A soft actuator on the back of the little finger is tied to the fingertip by a rubber band, 25 mm in diameter when free, 1.6 mm wide and 1 mm thick. The band crosses the actuator 7 mm above its flat underside, over a width of 20 mm, and comes down round the finger. On bare skin it would cut in, so design what goes between. The fingertip is about 13.5 mm across and narrows toward its end. The piece also does the gripping: it presses a bottle, sometimes a wet one, with up to 3 N. The band should be stretched by less than 5% at rest and mustn't wander, and the finger mustn't be choked if it is thicker than planned. Twenty a year will do.

A soft sleeve round the fingertip spreads the band's pull and gives the bottle a rubber surface. Silicone grips, wipes clean and is easy to press in a simple mould.

The sleeve is 16 mm long. Its bore is 13.5 mm in the middle and tapers from 14.7 at the mouth to 12.3 at the tip, as the finger does. A 2 mm slit along the top, under the actuator, lets it open for a thicker finger and leaves the gripping side whole.

The band's seat is 18 mm in diameter. Its path is then about 82 mm round, against 78.5 free, so it is stretched 4%. The seat leaves 2.25 mm of silicone under the band, where the pull is greatest, and the wall thins to about 1.25 mm at the tip and 0.95 mm at the mouth. Two beads, 1.2 mm high and 2 mm apart, keep the 1.6 mm band in place, and their outer flanks slope so the band rolls over them. The band is 1 mm thick, so they stand 0.2 mm above it and the bottle meets the silicone first. Beads 0.7 mm high would keep the stretch to 3%, but the band would stand 0.3 mm above them and meet the bottle before the silicone.

The model, in FreeCAD:

```python
"""Little cap. The finger points along +z, and its top, where the slit is, faces -X. The band lies round z = 0."""

import math
import FreeCAD as App
import Part
from FreeCAD import Vector

BAND_W = 1.6
CAP_L, CAP_TAPER, CAP_SLIT, CAP_BEAD, CAP_BEAD_W, CAP_LIP = 16, 0.6, 2, 1.2, 1.2, 0.3  # the beads stand above the band, which is 1 thick
SLIDE_PLAY = 0.2  # a side


class Size:
    """The wearer's digit"""
    def __init__(self, cap_bore, cap_d):
        self.cap_bore = cap_bore
        self.cap_d = cap_d  # under the band


SIZES = {"Finger": Size(15.5, 18), "Little": Size(13.5, 18), "Thumb": Size(19, 21.5)}


def near(edges, points, reach):
    circles = [e for e in edges if isinstance(e.Curve, Part.Circle)]
    return [e for e in circles if any(math.dist((e.Curve.Radius, e.Curve.Center.z), p) < reach for p in points)]


size = "Little"

bore, seat, groove = SIZES[size].cap_bore / 2, SIZES[size].cap_d / 2, BAND_W / 2 + SLIDE_PLAY
bead = [(seat, groove), (seat + CAP_BEAD, groove), (seat + CAP_BEAD, groove + CAP_BEAD_W), (seat, groove + CAP_BEAD_W + CAP_BEAD)]
wall = (SIZES["Finger"].cap_d - SIZES["Finger"].cap_bore) / 2
tip = [(bore - CAP_TAPER + wall, CAP_L / 2), (bore - CAP_TAPER, CAP_L / 2)]
mouth = [(bore + CAP_TAPER, -CAP_L / 2), (bore + CAP_TAPER / 2 + wall, -CAP_L / 2)]
outline = [*bead, *tip, *mouth, *[(r, -z) for r, z in bead[::-1]]]

# drawn on the -X side, so that the slit takes the seam away
points = [Vector(-r, 0, z) for r, z in outline]
section = Part.Face(Part.makePolygon(points + points[:1]))
sleeve = section.revolve(Vector(0, 0, 0), Vector(0, 0, 1), 360)
sleeve = sleeve.makeFillet(CAP_LIP, near(sleeve.Edges, [tip[0], mouth[0]], 0.1))
sleeve = sleeve.cut(Part.makeBox(2 * seat, CAP_SLIT, 2 * CAP_L, Vector(-2 * seat, -CAP_SLIT / 2, -CAP_L)))

result = sleeve
Part.show(result)
```
